This link joins the shoulder and elbow of a 6 kg welding robot; 300 are built a year. Both reducers lie on its left. The shoulder's output has a 136 mm pilot, six M12 threads 45 mm before and behind the axis at heights −28, 0 and +28, and a 6 mm hole for a locating pin 48 mm below the axis; the pin's 4 mm shank is pressed into the link. The elbow axis is parallel, 560 mm higher; its output face is 4 mm further left, with a 105 mm pilot, six M10 threads on a 68 mm circle and a like pin hole 34 mm below. The reducers' cases, 154 and 124 mm across, start 6 mm behind the output faces. Screws enter from the right, with 3 mm steel plates under their heads. A 40 mm cable sleeve must pass from joint to joint, held by a bracket 70 mm above the shoulder and another 46 mm below the elbow, each on two M5 screws. The link also takes an M10 grease plug on each axis, an M5 earth screw, and at each joint a 5 mm notch for the key that sets it to zero. Peak torques are 1,500 N m at the shoulder and 412 N m at the elbow; the load beyond the elbow, 500 N, acts about 116 mm to the left of the link's middle. A steel stop block, 20 × 44 mm, sits on the rear edge 464 mm above the shoulder and takes 4.0 kN.

Weight here loads the shoulder, and the sleeve needs a way through, so the arm is a hollow A356 sand casting. The shank is 138 × 64 mm with walls of about 7 mm. Its section modulus is near 88 cm³, so 1,500 N m gives 17 MPa. The closed section also resists the 58 N m twist from the offset load.

The ends widen to 214 and 158 mm round the reducers. Recesses on the right open into the hollow, letting the sleeve in and out. They also support the core and give access to the output screws, which clamp through 16 mm webs. Both reducer seats face left, so one holding mills and bores them and keeps the axes parallel.

The stop block sits in a pocket 4 mm deep. About 3.5 kN of the blow runs along the arm into the pocket's end. The block's round corners leave 11 × 4 mm to bear on it, so the pressure is roughly 80 MPa, about half the yield strength of A356-T6, and the metal there is backed to 19 mm. Two drilled holes at the recess tips drain only the dimples they stand in, not the hollow. With the link upright, the hollow's lowest point is 99 mm below the shoulder axis, and water would stand there 34 mm deep before it spilt out of the recess. So a third 6.6 mm hole runs up through the foot's rim at that point, midway across the hollow.

CAD program (build123d, mm):

```python
"""Lower arm. x runs forward, y to the robot's left, and z up from the shoulder's axis, J2, to the elbow's, J3.
The shoulder's output face lies at y = -80."""

import math
from functools import cache
from typing import NamedTuple
from build123d import *

ARM_LENGTH = 560  # J2 to J3
DRAFT = 1.5
STOCK = 3  # on cast faces that are machined
LEAD_IN = 0.5
PRESS = 0.02
ZERO_W = 5
ZERO_DEPTH = 5
CLEARANCE = {3: 3.4, 4: 4.5, 5: 5.5, 6: 6.6, 8: 9, 10: 11, 12: 13.5, 16: 18}
COUNTERBORE = {3: 6.5, 4: 8, 5: 10, 6: 11, 8: 15, 10: 18, 12: 20}
PITCH = {3: 0.5, 4: 0.7, 5: 0.8, 6: 1, 8: 1.25, 10: 1.5, 12: 1.75, 16: 2}


def polar(r, angle, about=(0, 0)):
    return (about[0] + r * math.cos(math.radians(angle)), about[1] + r * math.sin(math.radians(angle)))


def circle_of(count, d, start=0):
    return tuple(polar(d / 2, start + 360 * k / count) for k in range(count))


def up(z, x=0, y=0):
    return Plane((x, y, z), x_dir=(1, 0, 0), z_dir=(0, 0, 1))


def down(z, x=0, y=0):
    return Plane((x, y, z), x_dir=(1, 0, 0), z_dir=(0, 0, -1))


def right(y, x=0, z=0):
    """Looks to the robot's right, -y; sketched in x and z."""
    return Plane((x, y, z), x_dir=(1, 0, 0), z_dir=(0, -1, 0))


def left(y, x=0, z=0):
    """Looks to the robot's left, +y; sketched in -x and z."""
    return Plane((x, y, z), x_dir=(-1, 0, 0), z_dir=(0, 1, 0))


def fore(x, y=0, z=0):
    """Looks forward; sketched in y and z."""
    return Plane((x, y, z), x_dir=(0, 1, 0), z_dir=(1, 0, 0))


def aft(x, y=0, z=0):
    """Looks back; sketched in -y and z."""
    return Plane((x, y, z), x_dir=(0, -1, 0), z_dir=(-1, 0, 0))


def flat_face(edges):
    face = Face(Wire(edges))
    return face if face.normal_at().Z > 0 else -face


def outline(*corners):
    """A face with straight sides through (x, y), or (x, y, radius) where the corner is round."""
    points, ends = [Vector(*c[:2]) for c in corners], []
    for k, (p, c) in enumerate(zip(points, corners)):
        a, b = (points[k - 1] - p).normalized(), (points[(k + 1) % len(points)] - p).normalized()
        r, half = c[2] if len(c) > 2 else 0, math.acos(a.dot(b)) / 2
        ends.append((p + a * (r / math.tan(half)), p + (a + b).normalized() * (r / math.sin(half) - r), p + b * (r / math.tan(half))) if r else (p, p,
                p))
    edges = []
    for before, (start, middle, end) in zip([ends[-1], *ends], ends):
        edges += [Edge.make_line(before[2], start)] if (start - before[2]).length > 1e-6 else []
        edges += [Edge.make_three_point_arc(start, middle, end)] if start != end else []
    return flat_face(edges)


def oblong(x0, x1, y0, y1, r=0):
    return outline((x0, y0, r), (x1, y0, r), (x1, y1, r), (x0, y1, r))


def disc(d, x=0, y=0):
    return Face(Wire.make_circle(d / 2, up(0, x, y)))


def band(*wheels):
    """The face inside a band that runs anticlockwise round circles (x, y, r); a circle with r below 0 presses it in."""
    sides = []
    for (x, y, r), (u, v, s) in zip(wheels, [*wheels[1:], wheels[0]]):
        sides.append(math.degrees(math.atan2(v - y, u - x) - math.acos(max(-1, min(1, (r - s) / math.hypot(u - x, v - y))))))
    edges = []
    for k, (x, y, r) in enumerate(wheels):
        sweep = (sides[k] - sides[k - 1]) % 360 - 360 * (r < 0)
        edges.append(Edge.make_three_point_arc(*(polar(r, sides[k - 1] + f * sweep, (x, y)) for f in (0, 0.5, 1))))
        u, v, s = wheels[(k + 1) % len(wheels)]
        a, b = polar(r, sides[k], (x, y)), polar(s, sides[k], (u, v))
        edges += [Edge.make_line(a, b)] if math.dist(a, b) > 1e-3 else []
    return flat_face(edges)


def drafted(profile, plane, height, edge=0):
    """The profile drawn out of the plane with draft, its far edge rounded."""
    with BuildPart() as p:
        extrude(plane * profile, height, taper=DRAFT)
        if edge:
            fillet(p.faces().sort_by(Axis(plane.origin, plane.z_dir))[-1].edges(), edge)
    return p.part


def slab(profile, y0, y1, edge=0, parting=0):
    """A profile in x and z, drawn with draft from the parting out to y0 and to y1."""
    with BuildPart() as p:
        if y1 > parting:
            add(drafted(profile, right(parting), y1 - parting, min(edge, y1 - parting - 1)).mirror(right(parting)))
        if y0 < parting:
            add(drafted(profile, right(parting), parting - y0, min(edge, parting - y0 - 1)))
    return p.part


def turned(profile, plane=Plane.XY, mode=Mode.ADD):
    """Revolves (radius, height) points about the plane's normal."""
    revolve(plane * (Plane.XZ * outline(*profile)), Axis(plane.origin, plane.z_dir), mode=mode)


def prism(profile, z0, z1, plane=Plane.XY, mode=Mode.ADD):
    profiles = profile if isinstance(profile, list) else [profile]
    extrude([plane.offset(z0) * f for f in profiles], z1 - z0, dir=plane.z_dir, mode=mode)


class Flat(NamedTuple):
    """A face or pocket floor: what stands over the area, up to the height, is milled away."""
    name: str
    plane: Plane
    area: Face
    height: float
    free: bool = False


class Seat(NamedTuple):
    """A round seat that is sunk into the plane."""
    name: str
    plane: Plane
    d: float
    depth: float
    lead_in: float = LEAD_IN


class LeadIn(NamedTuple):
    """The chamfer at the far mouth of a seat that is cut from the other side."""
    name: str
    plane: Plane
    d: float


class Holes(NamedTuple):
    """Drilled, tapped or reamed holes into the plane; sunk is a counterbore's diameter and depth."""
    name: str
    plane: Plane
    points: list
    d: float
    depth: float
    kind: str = "drill"
    through: bool = False
    sunk: tuple = ()
    pitch: float = 0


def tapped(name, plane, points, size, depth, through=False, pitch=0):
    return Holes(name, plane, points, size, depth, "tap", through, (), pitch or PITCH[size])


def passing(name, plane, points, size, depth, sunk=0):
    return Holes(name, plane, points, CLEARANCE[size], depth, "drill", True, (COUNTERBORE[size], sunk) if sunk else ())


def zero_notch(plane, r0, r1, angle=0, height=ZERO_DEPTH):
    """Its floor lies in the plane."""
    return Flat("zero notch", plane, Rot(0, 0, angle) * oblong(r0, r1, -ZERO_W / 2, ZERO_W / 2, 2.3), height)


def pilot_drill(holes):
    """Diameter and depth of the hole that is drilled for a tap or a reamer."""
    if holes.kind == "ream":
        return round(holes.d) - 0.2, holes.depth + 1
    return round((holes.d - holes.pitch + 0.001) * 20) / 20, holes.depth + 2 * holes.pitch


def machine(features):
    """Cuts the features from the piece that is being built."""
    for f in features:
        if isinstance(f, Flat):
            prism(f.area, 0, f.height, f.plane, Mode.SUBTRACT)
        elif isinstance(f, Seat):
            r = f.d / 2
            mouth = [(r, -f.lead_in), (r + f.lead_in, 0)] if f.lead_in else [(r, 0)]
            turned([(0, -f.depth), (r, -f.depth), *mouth, (0, 0)], f.plane, Mode.SUBTRACT)
        elif isinstance(f, LeadIn):
            turned([(0, -LEAD_IN), (f.d / 2, -LEAD_IN), (f.d / 2 + LEAD_IN, 0), (0, 0)], f.plane, Mode.SUBTRACT)
        else:
            r = f.d / 2
            profile = [(0, -f.depth), (r, -f.depth)]
            if f.kind in ("tap", "ream") and not f.through:
                d, depth = pilot_drill(f)
                profile = [(0, -depth - 0.18 * d), (d / 2, -depth), (d / 2, -f.depth), (r, -f.depth)]
            profile += [(r, -f.sunk[1]), (f.sunk[0] / 2, -f.sunk[1]), (f.sunk[0] / 2, 0)] if f.sunk else [(r, 0)]
            hole = Solid.revolve(Plane.XZ * outline(*profile, (0, 0)), 360, Axis.Z)
            add([f.plane.location * Pos(x, y) * hole for x, y in f.points], mode=Mode.SUBTRACT)


PIN_SHANK = (4, 6)


def pin_hole(plane, at, press=PRESS):
    return Holes("diamond pin's hole", plane, [at], PIN_SHANK[0] - press, PIN_SHANK[1] + 1, "ream")


class Reducer(NamedTuple):
    name: str
    ratio: float
    output: float
    pilot: tuple  # diameters at the output's side and at the input's side
    flange: float
    stages: tuple  # depths at which the case starts, the flange starts, the flange ends, the case ends
    case_screws: tuple  # count, circle, size
    output_screws: tuple
    output_screw: int
    bore: float
    grams: int
    dowel: tuple = ()

    @property
    def case_points(self):
        return circle_of(self.case_screws[0], self.case_screws[1], 180 / self.case_screws[0])

    @property
    def output_holes(self):
        return tapped("output screws", up(0), self.output_screws, self.output_screw, 1.9 * self.output_screw)

    def seat(self, plane, stage):
        return plane.offset(-self.stages[stage])


J2_GEAR = Reducer("cycloidal reducer size 60N, 121:1, 600 Nm", 121, 136, (154, 154), 183, (6, 24, 48, 63.5), (16, 168, 8),
                  tuple((x, z) for x in (-45, 45) for z in (-28, 0, 28)), 12, 36, 8900, (0, -48))
J3_GEAR = Reducer("cycloidal reducer size 20E, 121:1, 167 Nm", 121, 105, (124, 124), 145, (6, 22, 42, 52), (16, 135, 6), circle_of(6, 68), 10, 36,
                  4700, (0, -34))
J2_FACE_Y = -80
GREASE_PLUG = (10, 10)


def rough_bore(plane, *steps):
    """Casts a stepped bore, (diameter, depth), with stock and draft."""
    profile, depth = [(0, 2 * STOCK)], -2 * STOCK
    for d, deep in steps:
        profile += [(d / 2 - STOCK + 1, -depth), (d / 2 - STOCK + 1 - (deep - STOCK - depth) * math.tan(math.radians(DRAFT + 0.5)), STOCK - deep)]
        depth = deep - STOCK
    turned([*profile, (0, -depth)], plane, Mode.SUBTRACT)


def stepped_seats(plane, names, bores):
    floors = [0, *(depth for _, depth in bores)]
    return [Seat(name, plane.offset(-top), d, depth - top) for name, (d, depth), top in zip(names, bores, floors)]


ARM_Y = (-148, -84)  # outer and inner face of the shank
ARM_FACE_Y, ARM_PARTING, ARM_WALL = -66, -94, 7
ARM_W, ARM_FOOT_D, ARM_HEAD_D = 138, 214, 158
TAPER_FROM, TAPER_TO_Y = 450, -121
J3_FACE_Y = -76
RECESS_Y = (-96, -92)
SHOULDER_RECESS, ELBOW_RECESS = (65, 108, 21), (49, -84, 15)  # radius round the axis; place and radius of the tip
SHOULDER_FLOOR, ELBOW_FLOOR = right(RECESS_Y[0]), right(RECESS_Y[1], 0, ARM_LENGTH)
RECESS_BEVEL = 3  # cast round the mouth of each recess, where the sleeve passes
BRACKET_PLACES, BRACKET_SCREWS = (Pos(0, 70), Pos(0, -46) * Rot(0, 0, 180)), [(-5, 0), (9, 0)]
BRACKET_HOLES = [[tuple((place * Pos(*at)).position)[:2] for at in BRACKET_SCREWS] for place in BRACKET_PLACES]
ARM_BOND = (-12, 42)  # the screw of the arm's earth lead
ARM_DRAINS = Holes("drains", left(ARM_Y[1] + 2.5), [(0, 116), (0, ARM_LENGTH - 86)], 6.6, 5.5, "drill", True)
# Up through the foot's rim, at the hollow's lowest point
ROOM_DRAIN = Holes("hollow's drain", down(-ARM_FOOT_D / 2, 0, sum(ARM_Y) / 2), [(0, 0)], 6.6, ARM_WALL + 3, "drill", True)
BLOCK_SIZE = (20, 44, 14)
BLOCK_CORNER = 4.5
BLOCK_SUNK, BLOCK_PLAY, BLOCK_BACKING = 4, 0.3, 19
BLOCK_SEAT, BLOCK_SCREWS = aft(BLOCK_SUNK - ARM_W / 2, ARM_Y[1] - BLOCK_SIZE[0] / 2, ARM_LENGTH - 96), [(0, -12), (0, 4)]


def recess_profile(recess, inset=0):
    r, tip, tip_r = recess
    return band((0, 0, r - inset), (0, tip, tip_r - inset))


def arm_profile(wall=0):
    half, foot, head, low, high = ARM_W / 2 - wall, ARM_FOOT_D / 2 - wall, ARM_HEAD_D / 2 - wall, 90 + wall, 300 + wall
    z0 = math.sqrt((foot + low) ** 2 - (half + low) ** 2)
    z1 = ARM_LENGTH - math.sqrt((head + high) ** 2 - (half + high) ** 2)
    return band((0, 0, foot), (half + low, z0, -low), (half + high, z1, -high), (0, ARM_LENGTH, head), (-half - high, z1, -high),
                (-half - low, z0, -low))


ARM_TIP = ARM_LENGTH + ARM_HEAD_D / 2
TAPER_SLOPE = (TAPER_TO_Y - ARM_Y[0]) / (ARM_TIP - TAPER_FROM)
TAPER_FACE = Plane((0, ARM_Y[0] + TAPER_SLOPE * (ARM_LENGTH - TAPER_FROM), ARM_LENGTH), x_dir=(1, 0, 0), z_dir=(0, -1, TAPER_SLOPE))


def arm_taper(wall=0):
    """What is taken off the outer face towards the elbow; sketched in y and z."""
    return outline((ARM_Y[0] + wall, -ARM_FOOT_D), (ARM_Y[0] + wall, TAPER_FROM, 60), (TAPER_TO_Y + wall + 10 * TAPER_SLOPE, ARM_TIP + 10),
                   (-200, ARM_TIP + 10), (-200, -ARM_FOOT_D))


@cache
def arm_skin():
    with BuildPart() as p:
        extrude(right(ARM_PARTING) * arm_profile(), ARM_PARTING - ARM_Y[0] + 2, taper=DRAFT)
        prism(arm_taper(), -ARM_W, ARM_W, fore(0), Mode.SUBTRACT)
        fillet(p.edges().filter_by(lambda e: e.bounding_box().max.Y < TAPER_TO_Y + 1
                                   and not (e.geom_type == GeomType.LINE and abs((e % 0).X) > 0.99)), 5)
        for face, recess in ((right(ARM_Y[0]), SHOULDER_RECESS), (TAPER_FACE, ELBOW_RECESS)):
            extrude(face.offset(-RECESS_BEVEL - 2) * recess_profile(recess, 2), RECESS_BEVEL + 3, taper=-45, mode=Mode.SUBTRACT)
        add(slab(arm_profile(), ARM_PARTING, ARM_Y[1], 5, ARM_PARTING))
        add(slab(disc(ARM_FOOT_D - 1), ARM_PARTING, ARM_FACE_Y + STOCK, 0, ARM_PARTING))
        add(slab(disc(ARM_HEAD_D - 1, 0, ARM_LENGTH), ARM_PARTING, ARM_FACE_Y + STOCK, 0, ARM_PARTING))
        add([slab(disc(24, x, z), ARM_PARTING, ARM_DRAINS.plane.origin.Y, 2, ARM_PARTING) for x, z in ARM_DRAINS.points])
        rough_bore(left(ARM_FACE_Y), (J2_GEAR.pilot[0] + 4, 9))
        rough_bore(left(ARM_FACE_Y, 0, ARM_LENGTH), (J3_GEAR.pilot[0] + 4, 5))
    return p.part


def arm_recesses():
    """As cast; they stand out of the arm as core prints."""
    return [drafted(recess_profile(recess, 2), floor.offset(2.5), 80)
            for floor, recess in ((SHOULDER_FLOOR, SHOULDER_RECESS), (ELBOW_FLOOR, ELBOW_RECESS))]


@cache
def arm_room():
    """The arm is hollow from end to end, and opens into the two recesses."""
    with BuildPart() as p:
        prism(arm_profile(ARM_WALL + 1), -ARM_Y[1] + ARM_WALL, 160, right(0))
        prism(arm_taper(ARM_WALL), -ARM_W, ARM_W, fore(0), Mode.SUBTRACT)
        fillet(p.edges().filter_by(lambda e: e.bounding_box().min.Y > ARM_Y[1] - ARM_WALL - 0.1), 4)
        for floor, recess in ((SHOULDER_FLOOR, SHOULDER_RECESS), (ELBOW_FLOOR, ELBOW_RECESS)):
            prism(recess_profile(recess, 1), -10, 2.5, floor, Mode.SUBTRACT)
        (x, _, z), long = BLOCK_SEAT.origin, BLOCK_SIZE[1] / 2 + ARM_WALL
        add(drafted(oblong(x - 10, x + BLOCK_BACKING, z - long, z + long, 12), right(ARM_Y[1]), BLOCK_SIZE[0] + ARM_WALL, 8), mode=Mode.SUBTRACT)
        add(arm_recesses())
        prism([disc(16, x, z) for x, z in ARM_DRAINS.points], -ARM_DRAINS.depth, -21.5, ARM_DRAINS.plane)
    return p.part


@cache
def arm_casting():
    with BuildPart() as p:
        add(arm_skin())
        add(arm_room(), mode=Mode.SUBTRACT)
    return p.part


def arm_features():
    out = [tapped("earth screw", SHOULDER_FLOOR, [ARM_BOND], 5, 9)]
    for name, g, face, floor, recess, boss, bracket in (("J2", J2_GEAR, J2_FACE_Y, SHOULDER_FLOOR, SHOULDER_RECESS, ARM_FOOT_D, BRACKET_HOLES[0]),
                                                        ("J3", J3_GEAR, J3_FACE_Y, ELBOW_FLOOR, ELBOW_RECESS, ARM_HEAD_D, BRACKET_HOLES[1])):
        z, deep, web = floor.origin.Z, ARM_FACE_Y - face, face - floor.origin.Y
        out += [
            Flat(f"{name} boss", left(ARM_FACE_Y, 0, z), disc(boss + 56), STOCK, True),
            *stepped_seats(left(ARM_FACE_Y, 0, z), [f"{name} case's room", f"{name} carrier"], [(g.pilot[0] + 4, deep - 5), (g.output, deep)]),
            pin_hole(left(face, 0, z), g.dowel),
            zero_notch(left(ARM_FACE_Y - ZERO_DEPTH, 0, z), boss / 2 - 5, boss / 2 + 6),
            Flat(f"{name} recess", floor, recess_profile(recess), floor.origin.Y - ARM_Y[0] + 1),
            passing(f"{name} output screws", floor, g.output_screws, g.output_screw, web),
            tapped(f"{name} grease plug", floor, [(0, 0)], GREASE_PLUG[0], web, True),
            tapped(f"{name} sleeve bracket", floor, bracket, 5, 11),
        ]
    wide, long = ((size + BLOCK_PLAY) / 2 for size in BLOCK_SIZE[:2])
    return [*out, Flat("stop block's pocket", BLOCK_SEAT, oblong(-wide - BLOCK_CORNER, wide, -long, long, BLOCK_CORNER), BLOCK_SUNK + 2),
            tapped("stop block's screws", BLOCK_SEAT, BLOCK_SCREWS, 6, 13)]


@cache
def make_lower_arm():
    with BuildPart() as p:
        add(arm_casting())
        machine([ARM_DRAINS, ROOM_DRAIN, *arm_features()])
    return p.part


result = make_lower_arm()
```
